A camera ball under an aircraft tilts between two arms. Each arm needs a cover over its outer side: one hides a belt drive, the other only leads. The same cover must fit both. Origin: the ball's centre; x outward along the tilt axis, z up.

- Arm: flat outer face at x 53, with M3 threads at (y −38, z 62) and (y 44, z 62). Its outline follows a sphere of 80 mm radius and, above z 35, an upright cylinder of 80 mm radius up to z 117.
- Large pulley on the axis: 54 mm across to x 64.5, its 27 mm hub to x 70.5.
- Motor pulley at (22, 95.6), moved up to 0.75 mm to tighten the belt: 16 mm hub to x 70.5.
- Sensor at (0, −40): 5 mm across, to x 62.
- The whole turns inside a 168 mm opening.
- Wind to 55 m/s, about 40 N; rain and dust.
- 60 a year.

The cover continues the arm's outline, so the two meet without a step, and the turning body clears its 168 mm opening by 4 mm all round. The outline itself isn't smooth: at z 35 the sphere has drawn in to a radius of 71.9 mm, and the cylinder stands out over it by 8 mm. I print it in PA12 powder: 60 a year don't pay for a mould, and the screw posts come with it.

The wall is 2.5 mm. The tightest place is the motor pulley's hub, whose outer corner can reach 76.9 mm from the upright axis as the belt is tightened. The inside is at 77.5 mm, which leaves 0.6 mm, so the wall can't grow inward.

Two 9 mm posts stand on the arm's face over its M3 threads. Each has a 3.4 mm hole and a 6.2 mm counterbore that starts 4 mm above the face, so the heads sink below the curved outside and a driver reaches them straight along x. The rim is flat at x 53, but dry on the arm it wouldn't keep out rain or fine dust: its low end is 122 mm below the only two screws, so a print that is a few tenths of a millimetre out of flat gapes there. When the cover is fitted, its rim and the feet of its posts therefore get an unbroken 2 mm bead of neutral silicone sealant. The bead's section of 3.1 mm², spread over the 3.4 mm that the rim is wide there, fills a gap of up to 0.9 mm. It peels off again when the belt needs tightening, and a fresh bead goes on before the cover does.

CAD program (build123d, mm):

```python
"""Yoke cover."""

from build123d import *

X = Vector(1, 0, 0)
BALL_R = 80
COLLAR_Z = 35
YOKE_TOP = 117
YOKE_WALL = (47, 53)
BALL_WALL = 2.5
COVER_SCREWS = [(-38, 62), (44, 62)]
CUT, KEEP = Mode.SUBTRACT, Mode.INTERSECT


def boss(d, at, along, length, mode=Mode.ADD):
    """A round boss, or a hole, from a point along a direction."""
    add(Solid.make_cylinder(d / 2, length, Plane(Vector(at), z_dir=along)), mode=mode)


def block(xs, ys, zs, mode=Mode.ADD, r=0, about=Axis.Z):
    """A pad or pocket between limits, its edges along one axis rounded."""
    box = Solid.make_box(xs[1] - xs[0], ys[1] - ys[0], zs[1] - zs[0], Plane((xs[0], ys[0], zs[0])))
    add(box.fillet(r, box.edges().filter_by(about)) if r else box, mode=mode)


def turret_body(inset=0):
    with BuildPart() as p:
        with BuildSketch(Plane.XZ):
            Circle(BALL_R - inset)
            with Locations((0, COLLAR_Z + inset)):
                Rectangle(2 * (BALL_R - inset), YOKE_TOP - COLLAR_Z - 2 * inset, align=(Align.CENTER, Align.MIN))
            split(bisect_by=Plane.YZ, keep=Keep.BOTTOM)
        revolve(axis=Axis.Z)
    return p.part


with BuildPart() as p:
    add(turret_body())
    with BuildPart(mode=CUT):
        add(turret_body(BALL_WALL))
        for a, b in COVER_SCREWS:
            boss(9, (YOKE_WALL[1], a, b), X, 30, CUT)
    block((YOKE_WALL[1], 90), (-90, 90), (-90, 130), KEEP)  # the rim and the posts' feet are bedded in silicone sealant
    for a, b in COVER_SCREWS:
        boss(3.4, (YOKE_WALL[1], a, b), X, 5, CUT)
        boss(6.2, (YOKE_WALL[1] + 4, a, b), X, 30, CUT)

result = p.part
```
